We need the cover that closes the battery bay in the belly of a radio-controlled toy car, and carries what lies in it; a child must not get it open without a tool. The bay is 76.7 mm long, 38.4 wide and 21 deep from the belly's flat underside, and holds an 80 g pack of 67 x 37 x 19 mm against its front end, with a plug behind it that is 5.2 mm along the car, 24 across and 9.5 high, centred 73.5 mm from that end. On the centre line the hull has 2.0 mm pilot holes for 2.6 mm tapping screws, 4.8 mm beyond each end of the bay; a dropped carton throws the pack at the cover with about 80 N, and 30,000 are needed a year.

The load bends the door between two screws 86 mm apart, and the pack spreads it over 67 mm: 80 N / 2 x (86 / 2 - 67 / 4) = 1,050 N·mm. A plain 1.6 mm ABS plate, 40 mm wide, would see about 60 MPa and yield. So the moulding has a 1.8 mm high rim and two 3 mm rails on its inner face. On a 1.6 mm plate they would bring the stress down to about 42 MPa, which is still too much for ABS, as it yields at 40 to 45 MPa. The front tab would be no better: its screw takes 44 N, 3.8 mm from the plate's edge, which would bend a neck 8 mm wide and 1.6 mm thick to about 49 MPa. So plate and tabs are 2.0 mm thick. The ribbed section then has a modulus of 33 mm³ and sees 1,050 / 33 = 32 MPa, and the neck sees 44 x 3.8 / (8 x 2.0² / 6) = 31 MPa; both stay a fifth below the lower yield. The added 0.4 mm lies on the outside, and takes no room from the pack.

The same rim locates the door, with 0.3 mm of play to the bay's walls, and carries the pack, which keeps 0.2 mm under the roof. The plate overlaps the opening by 1 mm all round, and a rounded tab at each end takes a 2.9 mm screw hole.

Behind the pack an 8 mm wall keeps it off the plug, and two low ribs cradle the plug's ends. Rim, ribs and wall stand along the pull with 1 to 5 degrees of draft, so the mould needs no slides.

The model, in FreeCAD:

```python
"""Battery door, drawn where it sits in the car: the nose points to -x and z points up.
The bay's front end is at x = -79.4, and the belly's underside at z = 36.4."""

import math
import FreeCAD as App
import Part
from FreeCAD import Vector

DOOR_T = 2  # plate and tabs; at 1.6 they would yield when the carton drops
DRAFT = 1
CLEAR_D = 2.9
BELLY_Z = 36.4
BAY_X = (-79.4, -2.7)
BAY_Y = 19.2
PACK = (67, 37, 19)  # two 18650 cells in a sleeve
PLUG, PLUG_X, PACK_FLOOR = (5.2, 24, 9.5), BAY_X[1] - 3.2, BELLY_Z + 1.8
DOOR_SCREWS = [(-84.2, 0), (2.1, 0)]


def arc(x, y, z, r, start, end):
    circle = Part.Circle(Vector(x, y, z), Vector(0, 0, 1), r)
    return Part.ArcOfCircle(circle, math.radians(start), math.radians(end)).toShape()


def line(x0, y0, x1, y1, z):
    return Part.LineSegment(Vector(x0, y0, z), Vector(x1, y1, z)).toShape()


def rect(x0, x1, y0, y1, r, z):
    if not r:
        return Part.makePolygon([Vector(x0, y0, z), Vector(x1, y0, z), Vector(x1, y1, z), Vector(x0, y1, z), Vector(x0, y0, z)])
    return Part.Wire([
        line(x0 + r, y0, x1 - r, y0, z),
        arc(x1 - r, y0 + r, z, r, 270, 360),
        line(x1, y0 + r, x1, y1 - r, z),
        arc(x1 - r, y1 - r, z, r, 0, 90),
        line(x1 - r, y1, x0 + r, y1, z),
        arc(x0 + r, y1 - r, z, r, 90, 180),
        line(x0, y1 - r, x0, y0 + r, z),
        arc(x0 + r, y0 + r, z, r, 180, 270),
    ])


def slot(a, b, r, z):
    """A slot along x, from centre a to centre b."""
    return Part.Wire([
        line(a[0], a[1] - r, b[0], b[1] - r, z),
        arc(b[0], b[1], z, r, -90, 90),
        line(b[0], b[1] + r, a[0], a[1] + r, z),
        arc(a[0], a[1], z, r, 90, 270),
    ])


def rect_prism(x0, x1, y0, y1, r, start, end, draft):
    """A rectangle with corner radius r at z = start; it narrows toward end by the draft."""
    d = abs(end - start) * math.tan(math.radians(draft))
    top = rect(x0 + d, x1 - d, y0 + d, y1 - d, r - d if r else 0, end)
    return Part.makeLoft([rect(x0, x1, y0, y1, r, start), top], True, True)


def slot_prism(a, b, r, start, end, draft):
    d = abs(end - start) * math.tan(math.radians(draft))
    return Part.makeLoft([slot(a, b, r, start), slot(a, b, r - d, end)], True, True)


def both_sides(solid):
    return [solid, solid.mirror(Vector(0, 0, 0), Vector(0, 1, 0))]


pack_end = BAY_X[0] + PACK[0] + 0.8

door = rect_prism(BAY_X[0] - 1, BAY_X[1] + 1, -BAY_Y - 1, BAY_Y + 1, 3, BELLY_Z, BELLY_Z - DOOR_T, 5)
door = door.fuse(slot_prism(*DOOR_SCREWS, 4, BELLY_Z, BELLY_Z - DOOR_T, 5)).removeSplitter()

# a rim locates it and carries the pack
rim = rect_prism(BAY_X[0] + 0.3, BAY_X[1] - 0.3, -BAY_Y + 0.3, BAY_Y - 0.3, 2, BELLY_Z, PACK_FLOOR, 5)
door = door.fuse(rim).removeSplitter()
pockets = [rect_prism(BAY_X[0] + 1.8, pack_end - 0.2, -7.5, 7.5, 1, PACK_FLOOR, BELLY_Z, 5)]
pockets += both_sides(rect_prism(BAY_X[0] + 1.8, pack_end - 0.2, 10.5, BAY_Y - 1.8, 1, PACK_FLOOR, BELLY_Z, 5))
door = door.cut(pockets)

# a cradle for the plug
cradle = both_sides(rect_prism(PLUG_X - 2.4, PLUG_X + 2.4, PLUG[1] / 2 + 0.1, PLUG[1] / 2 + 1.5, 0, PACK_FLOOR, PACK_FLOOR + 2, 3)) if False else both_sides(
    rect_prism(PLUG_X - 2.4, PLUG_X + 2.4, PLUG[0] / 2 + 0.1, PLUG[0] / 2 + 1.5, 0, PACK_FLOOR, PACK_FLOOR + 2, 3)
) if False else both_sides(
    rect_prism(PLUG_X - 2.4, PLUG_X + 2.4, PLUG[1] / 2 + 0.1, PLUG[1] / 2 + 1.5, 0, PACK_FLOOR, PACK_FLOOR + 2, 3)
)
# keeps the pack off the plug
stop = rect_prism(pack_end, pack_end + 1.5, -9, 9, 0, PACK_FLOOR, PACK_FLOOR + 8, DRAFT)
door = door.multiFuse(cradle + [stop]).removeSplitter()

door = door.cut([Part.makeCylinder(CLEAR_D / 2, DOOR_T + 1, Vector(x, y, BELLY_Z - DOOR_T - 1)) for x, y in DOOR_SCREWS])

result = door.removeSplitter()
Part.show(result)
```
